Kerbs, trunks and walls scrape along the right flank of a 19 kg robotic mower at up to 1 m/s, and this replaceable guard takes the marks, in sun and frost. 20,000 are needed a year.

Measure x tailward from mid-wheelbase along the flank, and height from the ground. The flank is flat and almost upright; near x = −47 it turns inward by 62 degrees round a 36 mm radius. At the guard's height it begins 42 mm up and ends at x = 110, ahead of the rear wheel. Three thread-forming 3.9 mm screws come through it from inside at x = −18, 38 and 94, 50 mm high, and stand 10 mm proud. A window in the flank begins 65 mm up, between x = −20 and 102, and must stay open. The front wheel's tread ends at x = −124. The rear tyre begins at x = 127 and lies at least 15 mm inboard of the flank. The guard may stand out by up to 60 mm.

Scrapes call for a plastic that dents and slides without cracking, so this is polypropylene, an impact copolymer because the plain kind turns brittle in frost, stabilised against sunlight and coloured through so that scratches don't show another colour. It is injection moulded as an open trough that draws straight off the core.

The outer face stands 13 to 16 mm off the flank, and between x = −25 and 110 the upper edge, the bosses and two of the ribs rest on the flank, so a push there goes into the body past the screws. The lower edge laps the flank by only 0.5 mm. The last 33 mm at the tail hang free; a push of some 220 N at their tip would bend them for good. The face is 2.8 mm thick, but only 2.0 mm on the slope at the front, and the walls 2.5 mm. Four cross ribs, 1.7 mm thick at the face and 1.4 mm at the flank, tie upper and lower wall together; the foremost reaches deeper and thins to 1.0 mm.

Along the window the upper edge stays below 62 mm; the ends rise to about 80 mm. The front end curves inward, so that a trunk slides off it and doesn't catch, and it stops some 10 mm short of the wheel. The body's corner falls away behind it. With walls that stop short of the corner it would hang free from x = −25 to its tip at −114: at x = −82 a push of 90 N would bend it for good (25 MPa × 207 mm³ / 57 mm), while a trunk met at 1 m/s on the 46-degree slope brings up to 4.9 J, enough to fold it in by some 50 mm. So its upper and lower walls and the rib at x = −45 reach inboard and rest on the corner, which lies 6 mm in at x = −45 and 19 mm in at x = −57; from just past there the walls run straight to the tip. The lower wall laps the corner by only 0.4 mm at x = −45 and 0.2 mm at x = −57 and could slip beneath it, so a fourth rib, at x = −57, rests there too.

A push on the front end now levers over that rib against the screw at x = −18. The weakest section between them, 283 mm³ at x = −38, takes 20/39 of the moment, so the end bears 13.8 N m over the rib (25 MPa × 283 mm³ × 39/20): 550 N at x = −82, but only 240 N at the tip, as the last 57 mm still hang free. The trunk's 4.9 J can thus still turn the end in for good, by up to 20 degrees (4.9 J / 13.8 N m). Its slope then stands at 66 degrees, off which a trunk slides while friction is below 0.4; wood on polypropylene has some 0.3.

Three 8.2 mm bosses have holes 10.5 mm deep, just over the screws' reach. No screw shows outside.

The model, in CadQuery:

```python
"""Right guard, as it lies on the flank: x runs to the tail, y down (a height h lies at y = -h) and z out. It is drawn as the left guard, with y up, and mirrored at the end."""

from math import cos, radians, sin, tan
import cadquery as cq

DRAFT = 0.6
GUARD_SCREWS, GUARD_SCREW_Z = (-18, 38, 94), 50
PILOT = {2.2: 1.8, 2.9: 2.3, 3.9: 3.1}
BOSS = {2.2: 5, 2.9: 6.4, 3.9: 8.2}


def oblong(x0, x1, y0, y1, r=0):
    return [(x0, y0, r), (x1, y0, r), (x1, y1, r), (x0, y1, r)]


def outline(points, z=0):
    """The edges of a closed outline through (x, y, corner radius)."""
    spots, corners, edges = [cq.Vector(p[0], p[1], z) for p in points], [], []
    for k, (p, spot) in enumerate(zip(points, spots)):
        r = p[2]
        if not r:
            corners.append([spot])
            continue
        back = (spots[k - 1] - spot).normalized()
        on = (spots[(k + 1) % len(spots)] - spot).normalized()
        half = back.getAngle(on) / 2
        corners.append([
            spot + back * (r / tan(half)),
            spot + (back + on).normalized() * (r / sin(half) - r),
            spot + on * (r / tan(half)),
        ])
    for corner, following in zip(corners, corners[1:] + corners[:1]):
        if len(corner) == 3:
            edges.append(cq.Edge.makeThreePointArc(*corner))
        edges.append(cq.Edge.makeLine(corner[-1], following[0]))
    return edges


def drafted(points, z0, z1, angle=1, inset=0):
    """A counterclockwise outline at z0, drawn to z1 and narrowing by the draft angle; its corner radii stay the same."""
    rings = []
    for z in (z0, z1):
        step = inset / cos(radians(angle)) + abs(z - z0) * tan(radians(angle))
        ring = []
        for a, p, b in zip(points[-1:] + points[:-1], points, points[1:] + points[:1]):
            spot = cq.Vector(p[0], p[1], 0)
            m = (spot - cq.Vector(a[0], a[1], 0)).normalized()
            n = (cq.Vector(b[0], b[1], 0) - spot).normalized()
            inward = cq.Vector(-m.y - n.y, m.x + n.x, 0)
            spot = spot + inward * (step / (1 + m.dot(n)))
            convex = m.cross(n).z > 0
            radius = p[2] and max(p[2] - (inset if convex else -inset), 0.6)
            ring.append((spot.x, spot.y, radius))
        rings.append(outline(ring, z))

    faces = [cq.Face.makeFromWires(cq.Wire.assembleEdges(ring)) for ring in rings]
    for a, b in zip(*rings):
        if a.geomType() == "LINE":
            corners = [a.startPoint(), a.endPoint(), b.endPoint(), b.startPoint()]
            faces.append(cq.Face.makeFromWires(cq.Wire.makePolygon(corners, close=True)))
        else:
            # The round side of a bar on the arc and its chord
            segment = cq.Wire.assembleEdges([a, cq.Edge.makeLine(a.endPoint(), a.startPoint())])
            bar = cq.Solid.extrudeLinear(segment, [], b.startPoint() - a.startPoint())
            faces.append(next(f for f in bar.Faces() if f.geomType() != "PLANE"))
    return cq.Workplane(obj=cq.Solid.makeSolid(cq.Shell.makeShell(faces)))


def peg(at, d, length, draft):
    """A round pin or hole, d across at its start, that narrows by the draft angle as it rises."""
    tip = d / 2 - length * tan(radians(draft))
    return cq.Workplane(obj=cq.Solid.makeCone(d / 2, tip, length, cq.Vector(*at), cq.Vector(0, 0, 1)))


GUARD_SIDE = [(-113, 40, 1), (143, 40, 1), (143, 47, 4), (127, 82, 4), (104, 81, 4), (103, 61, 3), (-61, 59, 3), (-73, 76, 4), (-101, 74, 4), (-107, 48, 2), (-114, 45, 1)]
GUARD_PLAN = [(-120, -26), (-82, 13, 45), (150, 16)]
GUARD_BACK = [(-120, -37), (-58, -21.1), (-46.7, 0.1, 36), (150, 0.1)]  # along the flank, round the body's corner, then straight to the tip


def guard_depth(line, less=0):
    """All that lies inboard of a line (x, out), whose last corner but one is round."""
    x, out, radius = line[-2]
    return (
        cq.Workplane("XZ")
        .polyline([(p[0], p[1] - less) for p in line] + [(line[-1][0], -60), (line[0][0], -60)])
        .close()
        .extrude(-120)
        .edges("|Y")
        .edges(cq.selectors.NearestToPointSelector((x, 60, out - less)))
        .fillet(radius)
    )


def make_guard_left():
    guard = drafted(GUARD_SIDE, -41, 20, 1, inset=-0.7).intersect(guard_depth(GUARD_PLAN))
    # The rim of the outer face
    guard = (
        guard.faces()
        .filter(lambda f: f.normalAt().z > 0.5)
        .edges("(not |Y) or >X")
        .fillet(0.9)
    )
    cavity = drafted([(-106, 40, 3), *GUARD_SIDE[1:-2]], -42, 20, 1, inset=1.8)
    guard = guard.cut(cavity.intersect(guard_depth(GUARD_PLAN, 2.8)))

    # Screw bosses and cross ribs; the ribs are cut off where they meet the flank or the body's corner
    inner = [peg((x, GUARD_SCREW_Z, 0), BOSS[3.9], 18, -DRAFT) for x in GUARD_SCREWS]
    inner += [drafted(oblong(x - 0.9, x + 0.9, 41, 58.5), 18, -22, DRAFT) for x in (-57, -45, 11, 69)]
    for piece in inner:
        guard = guard.union(piece.intersect(guard_depth(GUARD_PLAN, 1.4)))
    guard = guard.cut(guard_depth(GUARD_BACK, 0.1))

    for x in GUARD_SCREWS:
        guard = guard.cut(peg((x, GUARD_SCREW_Z, 0), PILOT[3.9] + 0.1, 10.5, DRAFT))
    return guard.cut(peg((-109.3, 44, -36), 3.8, 20, 1).intersect(guard_depth(GUARD_PLAN, 2.8)))


result = make_guard_left().mirror("XZ")
```
